A robotic mower's outer shell floats on four upright coil springs, and this piece joins the top of each spring to the ball stud that the shell snaps onto. Take the stud's seat as the datum: the stud has an 11 mm flange on it and an M6 shank reaching 12 mm down, while the spring (20 mm outside, 2.5 mm wire, close wound) ends 5 mm below, and a rubber boot of 20.9 mm bore has to grip the outside over the top 4.5 mm. The ball, 13 mm above the datum, is pushed 8 mm to any side and pulled up with at most 80 N before it unsnaps; the place is damp, and 120,000 are needed a year.

The piece has to hold a thread and a spring without extra fasteners, so it is injection moulded in acetal, which is tough enough for the steel stud to form its own thread. The bore narrows from 5.1 to 4.8 mm. Over 12 mm of thread, 80 N shears the plastic by less than 1 MPa.

A 22 mm collar, 5 mm thick, rests on the spring's end and stretches the boot by 1.1 mm. Below it a stem reaches 10 mm into the spring, the height of four coils. Six ribs on the stem measure 15.4 mm across in a 15 mm bore, so they grip by 0.4 mm. Ribs give way more easily than a solid plug and avoid a thick section that would sink. How firmly they hold at 80 N is to be tested.

A ring-shaped recess from the top, 2.5 mm deep, keeps the collar's walls thin. The gate sits on the stem's end, where its mark touches nothing.

The part in build123d (millimetres):

```python
"""Post head. Its ribs plug the spring's upper end, and the ball stud forms its thread in the bore; its origin is in its top."""

import math
from itertools import pairwise
from build123d import *

POST_SPRING = (5, 55)
POST_COLLAR = 22
POST_TOP = 60
SPIGOT_D, SPIGOT_L = 15.4, 10  # the spring's end coils are screwed over it


def slope(degrees):
    return math.tan(math.radians(degrees))


def outline(corners):
    """A closed face through corners; a list among them is a smooth run, and a third number is a corner's radius."""
    runs = [[Vector(p[:2]) for p in (item if isinstance(item, list) else [item])] for item in corners]
    edges = []
    for run, following in pairwise([*runs, runs[0]]):
        edges += [Edge.make_spline(run)] if len(run) > 1 else []
        edges += [Edge.make_line(run[-1], following[0])] if run[-1] != following[0] else []
    face = Face(Wire(edges))
    for *corner, radius in (item for item in corners if isinstance(item, tuple) and len(item) == 3):
        face = face.fillet_2d(radius, [face.vertices().sort_by_distance(corner)[0]])
    return face


def section(corners):
    """A half section of (r, z), to revolve about z."""
    return Plane.XZ * outline(corners)


def rib(r0, r1, root, tip0, tip1, thick=1.6, draft=0.7):
    """A drafted rib along x from r0 to r1, which stands on the level root."""
    ends = [[(r + way * slope(draft) * abs(z - root), s * (thick / 2 + slope(draft) * abs(tip - z)), z) for s, z in ((1, root), (1, tip), (-1, tip), (-1, root))] for r, way, tip in ((r0, 1, tip0), (r1, -1, tip1))]
    return Solid.make_loft([Wire.make_polygon(end) for end in ends], ruled=True)


low, collar = POST_SPRING[1] - POST_TOP, POST_COLLAR / 2
r, end = SPIGOT_D / 2, low - SPIGOT_L
spigot = Solid.revolve(section([(0, 0), (r, 0), (r, end + 1.5), (r - 0.8, end + 0.5), (0, end + 0.5)]), 360, Axis.Z)
with BuildPart() as head:
    revolve(section([(2.56, 0), (5.7, 0), (5.8, low + 2.5), (collar - 2, low + 2.5), (collar - 1.9, 0), (collar + 0.1, 0), (collar, low), (5.7, low), (5.5, end), (2.4, end)]), Axis.Z)
    with PolarLocations(0, 6):
        add(rib(4.5, collar - 2, low + 1, end, end, 1.8) & spigot)

result = head.part
```
